Each side of the robot's tower has two 20 x 20 uprights, at x −20 and x −190, standing on a deck at z 229 (x from the drive axle, z from the floor). Design the piece that stops them leaning when someone pushes the handle: 50 N a side, along x, at z 935.

M5 bolts cross the uprights at z 250, 440, 558 and 915. The outer shell hangs on the same piece. It brings 5 mm pins at x −105, z 305, 625 and 840, whose heights may differ by 0.8 mm. It also brings 4.2 mm screws at (−213, 305) and at x −158 and −52 on z 625 and 840. On one side only, an M22 stop switch sits at (8, 790). Harness work behind it needs hand access. Both sides should use one item: 1,200 a year, indoors.

A flat sheet bolted to both uprights carries the push in its own plane. The uprights then feel only 50 × 0.7 / 0.17 = 206 N along their length. Laser-cut 5052 aluminium, 3.04 mm thick and without a bend, fits either side, so one item serves both. The ear for the stop switch simply stays empty on one of them.

The sheet is 190 mm wide and runs from z 232 to 928. Two windows, 90 mm wide, give access to the harness. Beside the taller one, 250 mm high, two 50 mm strips remain, and each bends by 25 N × 125 mm, only 2.5 MPa.

The middle pin's hole is round, 5.2 mm, and sets the shell's height. The upper and lower ones are upright slots, 7 mm long, which take up the difference in height but still place the shell along x. A round screw hole of 5.2 mm leaves a 4.2 mm screw 0.5 mm each way. That is enough for the two beside the middle pin. The three at z 305 and 840 move with their own pins by up to 0.8 mm, and so could miss round holes by 0.3 mm. These three have upright slots, 5.2 mm wide and 6.2 mm long, which leave them 1 mm up and down. A second, small ear reaches the lowest screw.

The part in build123d (millimetres):

```python
"""Stiffener. Drawn flat: x as in the robot, y for its height. One ear takes the shell's lowest screw, the other, on one side of the robot only, the stop switch."""

from build123d import *

FLOAT_HOLE = 5.2
FLOAT_SLOT = 6.2  # length, for the screws that move with the lower and upper pins
RIB_Z = {"lower": 305, "middle": 625, "upper": 840}
RIB_T = 12
RIB_SCREW_X = {"lower": (-213,), "middle": (-158, -52), "upper": (-158, -52)}  # the shell's screws
RIB_PIN_X = -105
RIB_PIN = (5, 16)
RIB_PIN_PLAY = (0.2, 2)
SIDE_STOP_AT = (8, 790)
SIDE_STOP_EAR = 44
STOP_CUT = 22.5
SHEET = 3.04
BAR = 20
UPRIGHT_X = (-20, -190)
STIFFENER_Z, STIFFENER_SCREW_Z = (232, 928), 250
STIFFENER_WINDOWS = [(465, 250), (732, 160)]  # z, height
SHELF_SCREW_Z = 558
ROOF_SCREW_Z = 915
HARNESS_Z = 440
FRAME_HOLES_Z = (STIFFENER_SCREW_Z, HARNESS_Z, SHELF_SCREW_Z, ROOF_SCREW_Z)  # the bolts that cross the uprights
CLEAR = {3: 3.4, 4: 4.5, 5: 5.5, 6: 6.6}


def holes(points, d):
    """Round holes in the current sketch."""
    return [Face(Wire.make_circle(d / 2)).moved(Pos(*p)) for p in points]


RIB_SCREWS = [(x, z) for level, z in RIB_Z.items() for x in RIB_SCREW_X[level]]

middle, span = sum(UPRIGHT_X) / 2, UPRIGHT_X[0] - UPRIGHT_X[1]
with BuildPart() as stiffener:
    with BuildSketch():
        with Locations((middle, sum(STIFFENER_Z) / 2)):
            RectangleRounded(span + BAR, STIFFENER_Z[1] - STIFFENER_Z[0], 6)
        for (x, z), size, upright in (((RIB_SCREW_X["lower"][0], RIB_Z["lower"]), 2 * RIB_T, UPRIGHT_X[1]), (SIDE_STOP_AT, SIDE_STOP_EAR, UPRIGHT_X[0])):
            with Locations(((x + upright) / 2, z)):
                RectangleRounded(abs(x - upright) + size, size, 6)
        for z, height in STIFFENER_WINDOWS:
            with Locations((middle, z)):
                RectangleRounded(span - 4 * BAR, height, 30, mode=Mode.SUBTRACT)
        add(holes([(x, z) for x in UPRIGHT_X for z in FRAME_HOLES_Z], CLEAR[5]), mode=Mode.SUBTRACT)
        add(holes([(x, z) for x, z in RIB_SCREWS if z == RIB_Z["middle"]], FLOAT_HOLE) + holes([SIDE_STOP_AT], STOP_CUT), mode=Mode.SUBTRACT)
        with Locations(*[(x, z) for x, z in RIB_SCREWS if z != RIB_Z["middle"]]):
            SlotOverall(FLOAT_SLOT, FLOAT_HOLE, rotation=90, mode=Mode.SUBTRACT)
        way = RIB_PIN[0] + RIB_PIN_PLAY[0]
        add(holes([(RIB_PIN_X, RIB_Z["middle"])], way), mode=Mode.SUBTRACT)
        with Locations((RIB_PIN_X, RIB_Z["lower"]), (RIB_PIN_X, RIB_Z["upper"])):
            SlotOverall(RIB_PIN[0] + RIB_PIN_PLAY[1], way, rotation=90, mode=Mode.SUBTRACT)
    extrude(amount=SHEET)

result = stiffener.part
```
